The part closes the rod end of a 50 mm air cylinder and guides the rod. Distances run inward from the bracket face.

- Tube, 58 mm outside: end at 25, bore 53.8 at 26.5 to 28.5 for O-ring 51x1.5, then internal M53x1 to 37.
- Piston stops at 38 with 2 kN.
- Rod 20 mm; bush 20x23x10; seal 20x26x3.6.
- A 24 mm plunger reaches 18. Its seal, 30.6x4, floats 0.6 under a loose ring 33.8x1.5.
- Bracket: 30 mm hole, four M8 on a 32 square.
- Opposed M12x1.25 pins at 13, 16 mm shoulders 51 apart.
- R 1/4 fitting at 14, 10 degrees off the midline between pins.
- Needle valve at 18, 20 degrees off the other way: M7x0.5, 12 mm flange at radius 28.3, O-ring 7x1.5, 2 mm seat 5.8 below.
- Air 1.0 MPa, trapped air 3 MPa; 3,000 a year.

Rod, plunger seal and tube must share one axis, so their seats and the M53 thread are turned in one chucking from 6061-T6 bar. Milling, drilling and hard anodising follow, with the bush's seat masked to stay bare.

From the front come the seal groove, the bush at 4.3 to 14.3 mm and a 25 mm chamber, which clears the plunger by 0.5 mm a side. The tube O-ring's groove also serves as the thread's relief.

Port and needle valve share the gap between two bolt holes. The valve cavity, 5.8 mm deep, leaves about 2.5 mm of wall to the port. A 5 mm passage joins port and chamber. Trapped air takes a 2 mm drilling from the inner face, leaning 9 degrees to reach the valve cavity.

The loose ring sits on a ledge at 35.3 mm, and the cover is staked over it in four places, below the face where the piston lands. Two flats 55 mm apart take a spanner.

The part in CadQuery (millimetres):

```python
"""Rod cover."""

import math
import cadquery as cq

BODY_D = 58
EDGE, SEAM = 0.5, 0.2  # chamfers: open edges, and where tube and cover meet
COVER_L = 25
BOSS_D, BOSS_H = 30, 2  # locating spigot
FLATS, FLAT_L = 55, 22.5
MOUNT_SQUARE, MOUNT_D, MOUNT_PITCH = 32, 8, 1.25  # ISO metric M8
MOUNT_THREAD, MOUNT_DEPTH = 18, 20  # full thread to 16
TRUNNION_Z, RECESS_D, RECESS_DEPTH = 13, 16, 2
TRUNNION_D, TRUNNION_PITCH = 12, 1.25  # ISO metric fine M12 x 1.25
TRUNNION_THREAD, TRUNNION_DEPTH = 10, 12  # full thread to 8 under the flat
PORT_Z, PORT_ANGLE, PORT_MOUTH = 14, -10, 15
PORT_D = 13.157
PORT_DRILL = 11.5
PORT_THREAD, PORT_DEPTH = 12.5, 14.6
PASSAGE_D, PASSAGE_Z = 5, 17  # from the port's floor to the chamber behind the bush
VALVE_Z, VALVE_ANGLE, SPOT_D, SPOT_R = 18, 20, 12.5, 28.3
CAVITY_THREAD, CAVITY_DEPTH = 5, 5.8  # shallow, for 2.5 of wall to the port and the mounting hole
VALVE_GASKET_D, VALVE_GASKET_DEPTH = 10.2, 1.15
BYPASS_D, BYPASS_R, BYPASS_LEAN, BYPASS_L = 2, 20, 9, 17.6  # cushion air runs from the inner face to the cavity, then past the needle
SPIGOT_L, NOSE_D = 13, 51
JOINT_D, JOINT_PITCH = 53, 1  # cover to tube, M53 x 1, wide enough for the piston's seal to pass the tube's crests
GASKET_GROOVE_D, GASKET_W, GASKET_SEAT_D, SEAT_PLAY = 51.4, 2, 53.8, 0.1
MOUTH_L = 1.5
CHAMBER_D = 25
POCKET_D, POCKET_L = 32, 4.6  # the cushion seal floats here
WIPER_D, LIP_L, CLEAR_D, LAND_L = 22.6, 1.5, 20.6, 0.8  # the walls before and behind the rod seal
ROD_SEAL_D = 26
ROD_GROOVE_W = 4
BUSH_D, BUSH_L, BUSH_MOUTH, BUSH_LEAD = 23, 10, 23.7, 1  # ISO 3547 wrapped bush in a bare H7 seat
GASKET_Z = COVER_L + MOUTH_L
INNER_FACE = COVER_L + SPIGOT_L
ROD_GROOVE_Z = LIP_L - BOSS_H
BUSH_Z = ROD_GROOVE_Z + ROD_GROOVE_W + LAND_L
ROD_SIDE = -1
KEEPER_D = 34
KEEPER_T = 1.5
STAKES, STAKE_W, DENT_L, DENT_H, LUG_L, LUG_H = 4, 4, 1.4, 0.4, 0.7, 0.8  # the cover is staked over the loose ring
KEEPER_Z = INNER_FACE - DENT_H - LUG_H - KEEPER_T
POCKET_Z = KEEPER_Z - POCKET_L
VALVE_D = 7
VALVE_PITCH = 0.5
COVER_FRONT = [(BOSS_D / 2 - EDGE, -BOSS_H), (BOSS_D / 2, EDGE - BOSS_H), (BOSS_D / 2, 0), (BODY_D / 2 - EDGE, 0), (BODY_D / 2, EDGE)]
COVER_BACK = [(NOSE_D / 2, INNER_FACE), (JOINT_D / 2, INNER_FACE - JOINT_PITCH), (JOINT_D / 2, GASKET_Z), ((GASKET_SEAT_D - SEAT_PLAY) / 2, GASKET_Z),
              ((GASKET_SEAT_D - SEAT_PLAY) / 2, COVER_L), (BODY_D / 2 - SEAM, COVER_L), (BODY_D / 2, COVER_L - SEAM)]
COVER_POCKET = [(KEEPER_D / 2 + SEAM, INNER_FACE), (KEEPER_D / 2, INNER_FACE - SEAM), (KEEPER_D / 2, KEEPER_Z),
                (POCKET_D / 2, KEEPER_Z), (POCKET_D / 2, POCKET_Z), (CHAMBER_D / 2, POCKET_Z)]
ROD_COVER_BORE = COVER_POCKET + [(CHAMBER_D / 2, BUSH_Z + BUSH_L), (BUSH_MOUTH / 2, BUSH_Z + BUSH_L), (BUSH_D / 2, BUSH_Z + BUSH_L - BUSH_LEAD),
                                 (BUSH_D / 2, BUSH_Z), (CLEAR_D / 2, BUSH_Z), (CLEAR_D / 2, -BOSS_H)]


def core(d, pitch):
    """The stock drill for a tap."""
    return round(d - pitch + 0.01, 1)


def point(d):
    """The height of a 140 degree drill point."""
    return d / 2 * math.tan(math.radians(20))


def radial(angle, r, z):
    """A workplane on the side of the cover, looking outward; the angle rises from midway between the flats."""
    way = cq.Vector(math.sin(math.radians(angle)), ROD_SIDE * math.cos(math.radians(angle)), 0)
    return cq.Workplane(cq.Plane(origin=way * r + cq.Vector(0, 0, z), xDir=(0, 0, 1), normal=way))


cover = (
    cq.Workplane("XZ")
    .polyline(COVER_FRONT + COVER_BACK[::-1] + ROD_COVER_BORE)
    .close()
    .revolve(360, (0, 0, 0), (0, 1, 0))
)

# also the thread's relief
cover = cover.cut(
    cq.Workplane("XY", origin=(0, 0, GASKET_Z)).circle(BODY_D).circle(GASKET_GROOVE_D / 2).extrude(GASKET_W)
)
rod_groove = cq.Workplane("XY", origin=(0, 0, ROD_GROOVE_Z))
cover = cover.cut(rod_groove.circle(ROD_SEAL_D / 2).extrude(ROD_GROOVE_W))
cover = cover.cut(rod_groove.circle(WIPER_D / 2).extrude(-LIP_L))

# two flats that face +-x
cover = cover.cut(
    cq.Workplane("XY", origin=(0, 0, FLAT_L - BODY_D))
    .pushPoints([((FLATS + BODY_D) / 2, 0), (-(FLATS + BODY_D) / 2, 0)])
    .rect(BODY_D, BODY_D)
    .extrude(BODY_D)
)

for angle in (90, -90):
    trunnion = radial(angle, FLATS / 2, TRUNNION_Z)
    cover = cover.copyWorkplane(trunnion).hole(RECESS_D, RECESS_DEPTH)
    cover = cover.copyWorkplane(trunnion).cboreHole(
        core(TRUNNION_D, TRUNNION_PITCH), TRUNNION_D, TRUNNION_THREAD, TRUNNION_DEPTH
    )

mount_drill = core(MOUNT_D, MOUNT_PITCH)
cover = (
    cover.copyWorkplane(cq.Workplane("YX"))
    .rarray(MOUNT_SQUARE, MOUNT_SQUARE, 2, 2)
    .cboreHole(mount_drill, MOUNT_D, MOUNT_THREAD, MOUNT_DEPTH)
)
drill_point = cq.Solid.makeCone(mount_drill / 2, 0, point(mount_drill))
cover = cover.cut(
    cq.Workplane("XY", origin=(0, 0, MOUNT_DEPTH))
    .rarray(MOUNT_SQUARE, MOUNT_SQUARE, 2, 2)
    .eachpoint(lambda loc: drill_point.moved(loc), True)
)

port = radial(PORT_ANGLE, BODY_D / 2, PORT_Z)
cover = cover.copyWorkplane(port).cboreHole(PORT_DRILL, PORT_D, PORT_THREAD, PORT_DEPTH)
cover = cover.copyWorkplane(port).cskHole(PORT_DRILL, PORT_MOUTH, 90, PORT_DEPTH)
passage = radial(PORT_ANGLE, BODY_D / 2 - PORT_DEPTH, PASSAGE_Z)
cover = cover.copyWorkplane(passage).hole(PASSAGE_D, CHAMBER_D / 4)

valve = radial(VALVE_ANGLE, SPOT_R, VALVE_Z)
cover = cover.cut(valve.circle(SPOT_D / 2).extrude(BODY_D))
cover = cover.copyWorkplane(valve).hole(VALVE_GASKET_D, VALVE_GASKET_DEPTH)
cover = cover.copyWorkplane(valve).cboreHole(core(VALVE_D, VALVE_PITCH), VALVE_D, CAVITY_THREAD, CAVITY_DEPTH)
cover = cover.copyWorkplane(valve).hole(BYPASS_D, SPOT_R - CLEAR_D / 2)  # the needle's seat

# the mouth of the cushion's bypass on the inner face, looking out of the hole
bypass = radial(VALVE_ANGLE, BYPASS_R, INNER_FACE).transformed(rotate=(0, 90 + BYPASS_LEAN, 0))
cover = cover.cut(bypass.circle(BYPASS_D / 2).extrude(BYPASS_L, both=True))

# drawn as staked, which is done once the loose ring is in: each dent pushes a lug over it
stakes = cq.Workplane("XY", origin=(0, 0, INNER_FACE - DENT_H)).polarArray(KEEPER_D / 2, 0, 360, STAKES)
cover = cover.cut(stakes.rect(2 * DENT_L, STAKE_W).extrude(DENT_H))
cover = cover.union(stakes.rect(2 * LUG_L, STAKE_W).extrude(-LUG_H))

result = cover
```
